- Driven wheel of a 3:1 helical reduction between a motor and a worm.
- Mating pinion: 24 teeth, normal module 1, right-hand helix of 16.26 degrees, profile shift +0.4, root diameter 23.3 mm. Shafts are parallel, 50 mm apart.
- Shaft: 16.02 mm seat with a 5 x 5 x 12 mm key. From the shaft's collar as datum, a circlip sits at 13 mm and the pinion covers 0.5 to 15.5 mm.
- The gear slides endways into mesh with the pinion already in place.
- Round chamber, 80 mm across.
- 7.7 Nm at 457 rpm, either direction, for at least 6,000 hours in synthetic oil.
- Our gear shop has ordinary spur and helical hobs.
- Quantity: 6,000 a year.

A ratio of 3:1 on a 24-tooth pinion asks for 72 teeth. At 16.26 degrees the pair's pitch radius sum is (24 + 72) / 0.96 / 2 = 50.0 mm, so a standard module 1 hob hits the centre distance. The helix is left-hand to match the pinion.

Profile shift is -0.4, which balances the pinion's +0.4. The tips come to 76.2 mm, clear of the 80 mm chamber, and stand 50 - 38.1 - 11.65 = 0.25 mm off the pinion's roots. The teeth are cut 0.11 mm thin for backlash.

In 6,000 hours each tooth meshes 457 x 60 x 6,000 = 165 million times, so the flanks need a hard skin. 20MnCr5 is hobbed soft and then case hardened, and the bore is ground.

The body is a plain disc 13 mm wide, filling the space from collar to circlip. Tooth ends have 1 mm chamfers that find the pinion's gaps as the gear slides in. The 16 mm bore presses lightly on its seat, and a key carries the torque.

The model, in CadQuery:

```python
"""Gear. A keyed helical gear from z = 0; its involute teeth are chamfered to slide into mesh."""

from math import acos, cos, degrees, pi, radians, sin, sqrt, tan
import cadquery as cq

EDGE = 0.5
SHORT_KEY_W, SHORT_KEY_IN_HUB = 5, 2.3
HELIX = 16.26
PRESSURE_ANGLE = 20
TOOTH_CHAMFER = 1
GEAR_BORE = 16

module, teeth, shift, w, backlash = 1, 72, -0.4, 13, 0.11
bore = GEAR_BORE


def polar(d, angles):
    return [(d / 2 * cos(radians(a)), d / 2 * sin(radians(a))) for a in angles]


def turned(outline):
    """All that lies between an outline of (diameter, z) points and the axis."""
    points = [(0, outline[0][1]), *[(d / 2, z) for d, z in outline], (0, outline[-1][1])]
    return cq.Workplane("XZ").polyline(points).close().revolve(360, (0, 0), (0, 1))


def through_bore(d, start, end):
    """Outline of a bore that is chamfered at both ends."""
    return [(d + 2 * EDGE, start), (d, start + EDGE), (d, end - EDGE), (d + 2 * EDGE, end)]


helix, pressure = radians(-HELIX), radians(PRESSURE_ANGLE)
pitch_r = module * teeth / cos(helix) / 2
tip_r = pitch_r + module * (1 + shift)
root_r = tip_r - 2.25 * module
base_r = pitch_r / sqrt(1 + (tan(pressure) / cos(helix)) ** 2)
thickness = module * (pi / 2 + 2 * shift * tan(pressure)) / cos(helix) - backlash
# Degrees that the teeth turn over the face width.
twist = degrees(2 * w * sin(helix) / (module * teeth))


def involute(r):
    angle = acos(min(1, base_r / r))
    return tan(angle) - angle


def flank(tooth, side):
    radii = [root_r + (tip_r - root_r) * k / 5 for k in range(6)]
    halves = [degrees(thickness / (2 * pitch_r) + involute(pitch_r) - involute(r)) for r in radii]
    return [polar(2 * r, [360 * tooth / teeth + side * half])[0] for r, half in zip(radii, halves)]


section = cq.Workplane("XY")
for tooth in range(teeth):
    rising, falling = flank(tooth, -1), flank(tooth, 1)
    section = (
        section.spline(rising)
        .lineTo(*falling[-1])
        .spline(falling[::-1])
        .lineTo(*flank(tooth + 1, -1)[0])
    )

small, large, reach = 2 * (tip_r - TOOTH_CHAMFER), 2 * (tip_r + TOOTH_CHAMFER), 2 * TOOTH_CHAMFER
keyway = cq.Workplane("XY").box(
    bore / 2 + SHORT_KEY_IN_HUB, SHORT_KEY_W, w, centered=(False, True, False)
)
result = (
    section.close()
    .twistExtrude(w, twist)
    .intersect(turned([(small, 0), (large, reach), (large, w - reach), (small, w)]))
    .cut(turned(through_bore(bore, 0, w)))
    .cut(keyway)
)
```
